Each end of a robot's roller conveyor has wiring, a circuit board or drive card and an emergency stop on its outside. I need a light cover over them that people can brush against safely. Two per robot, 120 a year, indoors.

Take the inner face of the end plate as depth 0 and the rollers' axis as height 0, with x from the middle. The end plate is 549 wide and, with the frame under it, reaches 114.5 up and down, with 39.5 mm corners; the cover closes round it. Two plastic rails with threaded inserts, parts of their own, are glued inside the cover's long sides; eight M4 screws hold them from the rollers' side, through the end plate and the frame. Wiring and cards reach depth 45 within 180 of the middle, and depth 17 beyond that.

The stop button sits on its own steel bracket inside, at x 0, height 54. The bracket is 76 wide and reaches depth 50. The button's neck is 30 across. The red mushroom is 39 across and occupies depths 74 to 92. It has to stand outside the cover, and a blow on it must not reach the cover.

This is a large, shallow, open box with nothing heavy on it. At 120 a year I vacuum form it in ABS over one mould, then rout the edge and the button's hole and paint it. An injection tool this size would stand idle most of the year.

The opening is 558 x 238 mm outside with a 3 mm wall, which leaves 1.5 mm round the end plate. The rim has 3° of draft so that it leaves the mould.

A large flat face would drum and show waviness. So the front has a shallow ridge down the middle, 66 mm deep, from which both halves fall away at 4.5°. A level groove 2 mm deep crosses it. A 30° bevel and 10 mm radii soften the edges for people passing.

The button's hole is 54 mm, wider than the 39 mm mushroom. The button passes without touching, stands 8 mm clear of the face, and passes a blow to its own bracket. One colour all over would leave the emergency stop without its yellow background. So I paint the face yellow round the hole, out to 70 mm across: a ring 8 mm wide, which ends just short of the bevel's rounding. The yellow goes on first, and a 70 mm masking disc covers it while the rest is painted grey.

The model, in CadQuery:

```python
"""Conveyor cover, lying on its open side: z is depth, and y is height from the rollers' axis.

COVER_Z, GROOVE_Z and BUTTON_Z are heights above the floor; COVER_Z is that of the rollers' axis.
"""

import math
import cadquery as cq

WALL = 3
COVER_W, COVER_H, COVER_R, COVER_Z, COVER_D, COVER_DRAFT = 558, 238, 44, 691, 66, 3
ROOF, BEVEL, BEVEL_W, BEVEL_R, GROOVE_R, GROOVE_DEPTH, GROOVE_Z = 4.5, 30, 27, 10, 6, 2, 686
BUTTON_Z = 745
BUTTON_HOLE = 54  # the face is painted yellow round it, out to 70 across


def tan(angle):
    return math.tan(math.radians(angle))


def cover_outline(grow, radius):
    return cq.Sketch().rect(COVER_W + 2 * grow, COVER_H + 2 * grow).vertices().fillet(radius).reset()


def cover_body(inset, below=0):
    """A conveyor cover as a solid, open side on z = 0: drafted rim, bevel, two faces that meet in a ridge, and a level groove."""
    face = cq.Plane(origin=(0, 0, COVER_D)).rotated((0, ROOF, 0))
    depth = COVER_D + 30
    grow = depth / tan(BEVEL) - BEVEL_W - inset / math.sin(math.radians(BEVEL))
    bevelled = (
        cq.Workplane(face)
        .workplane(offset=-depth)
        .placeSketch(cover_outline(grow, COVER_R + grow + 4))
        .extrude(depth - inset, taper=90 - BEVEL)
    )
    grow = below * tan(COVER_DRAFT) - inset
    body = (
        cq.Workplane("XY", origin=(0, 0, -below))
        .placeSketch(cover_outline(grow, COVER_R + grow))
        .extrude(2 * COVER_D, taper=COVER_DRAFT)
        .intersect(bevelled)
    )
    front = body.faces().filter(lambda f: f.normalAt().z > 0.95).edges()
    rim = (
        body.faces()
        .filter(lambda f: abs(f.normalAt().z) < 0.1)
        .edges()
        .filter(lambda e: e.BoundingBox().zmin > 5)
    )
    body = rim.add(front).fillet(BEVEL_R - inset)
    groove = (
        cq.Workplane(face)
        .transformed(rotate=(0, 90, 0), offset=(-COVER_W, GROOVE_Z - COVER_Z, GROOVE_R - GROOVE_DEPTH))
        .circle(GROOVE_R + inset)
        .extrude(2 * COVER_W)
    )
    half = cq.Workplane("XY").box(COVER_W, COVER_W, COVER_W, centered=(False, True, True))
    return body.cut(groove).intersect(half).mirror("YZ", union=True)


button_hole = (
    cq.Workplane("XY")
    .center(0, BUTTON_Z - COVER_Z)
    .circle(BUTTON_HOLE / 2)
    .extrude(2 * COVER_D)
)

result = cover_body(0).cut(cover_body(WALL, 1)).cut(button_hole)
```
